Through the middle of a robot joint runs a tube that turns with the output. It shields the wires from the fast motor shaft and carries the output's angle to a reader at the far end. Heights start at the tube's lower end.

- Output flange: bore 11.955 mm (H7), height 0 to 13.7 mm, aluminium, up to 70 °C.
- A seal lip for a 14 mm track touches at about 27 to 28 mm. It sits in the motor's gear and runs at up to 3,000 rpm in grease. It is slid on from the upper end.
- The hub of the gear's cup: bore 14.5 mm, height 14 to 19 mm. It turns with the tube, which is slid through it from below.
- Motor shaft: bore 12.8 mm, from 30 mm upward, its mouth chamfered 0.3 mm.
- Encoder ring: bore 12.02 mm, with two keys 2.46 mm wide whose undersides stand at 88 mm. The tube may reach 91.5 mm.
- Wires enter through a 9.2 mm bush and must not meet a narrower place. The bush's shank, 9.96 mm across, reaches into the tube up to 2 mm.
- 6,000 a year.

The seal sets the material. At 3,000 rpm its lip runs at π × 0.014 × 50 = 2.2 m/s, so the track must be hard and ground. I take stainless 420, turned from tube and hardened to 50 HRC.

The tube is 12 mm outside and 10 mm inside, 91 mm long. It has 0.4 mm of air in the motor shaft, or about 0.3 mm at the shaft's mouth, where the seal's cone runs out, and the wires pass freely. Pressed into the flange it is 0.045 mm tight at nominal size. Its 12 mm seats are ground to h6 after hardening. The bore's tolerance then takes up to 0.018 mm, the tube's 0.011 mm, and the aluminium's greater growth at 70 °C 0.008 mm. At least 0.008 mm is left, so it stays fast when the aluminium is warm.

The seal's track is a raised collar, 14 mm across and 14.3 mm long, ground by a plunge cut. A 25° cone leads the lip onto it. Because the rest is 2 mm smaller, the slotted end passes the lip without touching it. The slot across the upper end is 2.5 mm wide and 3 mm deep: its sides key the encoder ring, and its floor sets the ring's height.

The model, in FreeCAD:

```python
"""Large centre tube. Pressed into the output flange, it stands free in the rotor shaft, guards the wires, and carries the output's angle to the board.
It is hardened to 50 HRC. The seal runs on a raised, plunge-ground collar, so the slotted end passes clear of the lip.
Here z counts from the joint's centre: the tube's lower end, where the brief's heights start, is at z = -60.5."""

import FreeCAD as App
import Part
from FreeCAD import Vector
from math import hypot, radians, tan

BALL_BEARING = {6801: (12, 14.9, 21, 5), 6802: (15, 17.9, 24, 5), 6803: (17, 19.9, 26, 5), 6804: (20, 23.8, 32, 7)}
SHAFT_END = 2.6
SEAL_LEAD = 25
BOSS_SUNK = 3
BOSS_PROUD = 2
TUBE_Z = 17
DRIVE_SLOT = (2.5, 3)

# The joint's origin is where the side port's axis (+X) meets its own; the lid is at +Z, the output at -Z.
end = -55  # z of the barrel's output end
main = (15, 50, 11)  # bore, raceway and width of the crossed roller bearing; the centre tube's collar passes the bore
gear = (43.2, 6.5, 22)  # pitch diameter, tooth width and cup length of the strain wave set
hub_screws = (5, 20, 6, 23)  # thread, length, count, circle
tube = (12, 10)  # centre tube, outside and inside
bearings = (6803, 6804)  # front and rear of the rotor shaft
plate = 13.5  # z of the motor plate's top

main_z = end + 0.5
main_top = main_z + main[2]
deck = main_top + gear[2]
spline_z = deck - gear[1]
hub_head_z = main_top + BOSS_PROUD - hub_screws[1]
shaft = BALL_BEARING[bearings[0]][0]
tube_track = tube[0] + 2
tube_seal_z = spline_z - SHAFT_END - 0.2  # its side toward the shaft's end


def corners(profile):
    """A turned outline of (diameter, z) or (diameter, z, chamfer) as (radius, z) points."""
    plain, points = [(p[0] / 2, p[1]) for p in profile], []
    for k, (r, z) in enumerate(plain):
        if len(profile[k]) == 2:
            points.append((r, z))
            continue
        for r2, z2 in (plain[k - 1], plain[(k + 1) % len(plain)]):
            share = profile[k][2] / hypot(r2 - r, z2 - z)
            points.append((r + (r2 - r) * share, z + (z2 - z) * share))
    return points


def section(profile):
    """The half section to revolve about Z."""
    points = [Vector(r, 0, z) for r, z in corners(profile)]
    return Part.Face(Part.makePolygon(points + points[:1]))


def seal_lead(step):
    """The length of the cone that leads a lip over this step in diameter."""
    return step / 2 / tan(radians(SEAL_LEAD))


def centre_tube_profile():
    outside, track, bore, edge = tube[0], tube_track, tube[1], 0.25
    low, collar, cone, high = hub_head_z + 1, main_top - BOSS_SUNK, tube_seal_z - 1.4, plate + TUBE_Z
    return [(bore, low, edge), (outside, low, edge), (outside, collar), (track, collar), (track, cone),
            (outside, cone + seal_lead(track - outside)), (outside, high, edge), (bore, high, edge)]


body = section(centre_tube_profile()).revolve(Vector(0, 0, 0), Vector(0, 0, 1), 360)

# the slot keys and seats the encoder ring
width, depth = DRIVE_SLOT
slot = Part.makeBox(shaft, width, 2 * depth, Vector(-shaft / 2, -width / 2, plate + TUBE_Z - depth))

result = body.cut(slot)
Part.show(result)
```
